The front ring of a camera head: it finishes the tube, shades the lens and has to come off at the service bench.

Zero is the tube's front face, forwards positive. There the tube is 35.9 mm in radius outside and 33.6 mm inside, and the bore narrows by 0.6° towards the back. Left and right, its wall has a window 13 mm wide, from −37 to −40 mm. The top of the front face carries a moulding gate's remnant, up to 0.5 mm high. A notch underneath admits a blade.

The lens nose is 42 mm across and ends at −16 mm, with a 34 mm opening. Rays leave any point of that opening at up to 36° from the axis and must not be cut off. Stray light and the gap round the nose should be hidden. The ring may stand out by up to 6 mm. It must not rattle as the head moves. Indoors, 20,000 a year.

Black PC-ABS, moulded in one piece, can be rim, hood and spring at once.

The rim continues the tube for 5 mm. From it a hood narrows to a 21.5 mm radius and ends at −15 mm, 1 mm in front of the nose. Seen from the front, this narrows the gap round the nose to 0.5 mm. A ray from the edge of the lens opening at 36° is at 30.1 mm radius when it passes the hood's 31 mm edge.

A 2.5 mm deep lip centres the ring in the bore. Two fingers reach back 39.6 mm to the windows. Their barbs stand out by 0.8 mm, and the length keeps the strain low: 1.5 × 1.5 × 0.7 / 37² = 0.12 %, taken as flat. The barbs' backs slope at 55° and stay slightly sprung on the windows' edges. This draws the ring home without rattle, and lets it go when it is prised.

Pockets 0.7 mm deep, at top and bottom, clear the gate's remnant whichever way up the ring goes on.

The model, in OpenSCAD:

```openscad
// Bezel.

$fn = 192;

WALL = 2;
HEAD_R = 35.7;
FLARE = 0.15;
HEAD_Y = [-60, 66];
BARREL_Y = [-52, 61];
BORE_R = 33;
BORE_DRAFT = 0.6;
HOOD_R = 21.5;
HOOD_DEPTH = 18.5;
LIP_R = 31.6;
LIP_L = 2.5;
CATCH_Y = 24;
FINGER_W = 12;
FINGER_BARB = 0.8;
LIP_GAP = 0.1;
CATCH_RAMP = 55;
CATCH_PRELOAD = 0.15;
// depth of the bezel's pockets, the rim that hides them, their arc
GATE_POCKET = 0.7;
GATE_LAND = 0.7;
GATE_ARC = 15;

eps = 0.01;

function head_r(y) = HEAD_R + y * tan(FLARE);
function bore_r(y) = BORE_R + abs(y) * tan(BORE_DRAFT);

// The outline through corners [r, z], revolved about z.
module turned(corners) {
    rotate_extrude() polygon(corners);
}

// A ring sector from z = 0 up, open at the bottom.
module sector(r0, r1, arc, middle, height) {
    rotate([0, 0, middle - arc / 2])
        rotate_extrude(angle = arc)
            translate([r0, -eps]) square([r1 - r0, height + eps]);
}

// A lip that enters one end of the barrel from z = 0 down. Its two fingers stay bent,
// with their back ramps on the windows' edges: they draw it home, and let go when it is prised.
module snap_lip(end) {
    r = bore_r(CATCH_Y) - LIP_GAP;
    mouth = bore_r(end) - LIP_GAP;
    catch = CATCH_Y - abs(end) + (LIP_GAP + CATCH_PRELOAD) / tan(CATCH_RAMP);
    crest = catch - FINGER_BARB / tan(CATCH_RAMP);
    tip = catch - 2.8;

    intersection() {
        turned([
            [LIP_R, eps], [LIP_R, 0],
            [LIP_R - tip * tan(BORE_DRAFT), tip],
            [r - 0.2, tip],
            [r + FINGER_BARB, crest - 0.3],
            [r + FINGER_BARB, crest],
            [r, catch],
            [mouth, 0], [mouth, eps]
        ]);
        union() {
            cube([2 * HEAD_R, 2 * HEAD_R, 2 * LIP_L], center = true);
            // fingers
            rotate([90, 0, 90])
                linear_extrude(2 * HEAD_R, center = true)
                    polygon([
                        [-FINGER_W / 2, tip], [FINGER_W / 2, tip],
                        [FINGER_W / 2, catch], [FINGER_W - 2, 0],
                        [2 - FINGER_W, 0], [-FINGER_W / 2, catch]
                    ]);
        }
    }
}

module bezel() {
    r = head_r(BARREL_Y[1]);
    depth = HEAD_Y[1] - BARREL_Y[1];

    difference() {
        union() {
            turned([
                [LIP_R, 0], [r, 0],
                [r - 0.1, depth - 0.6], [r - 0.7, depth],
                [r - WALL, depth], [r - WALL - 0.2, WALL],
                [LIP_R - 0.6, WALL],
                [HOOD_R, depth - HOOD_DEPTH],
                [HOOD_R, depth - HOOD_DEPTH - 1.5],
                [HOOD_R + 1.8, depth - HOOD_DEPTH - 1.5]
            ]);
            snap_lip(BARREL_Y[1]);
        }
        // either way up, a pocket clears the vestige of the barrel's gate
        for (middle = [90, 270])
            sector(bore_r(BARREL_Y[1]) - LIP_GAP, r - GATE_LAND, GATE_ARC, middle, GATE_POCKET);
    }
}

bezel();
```
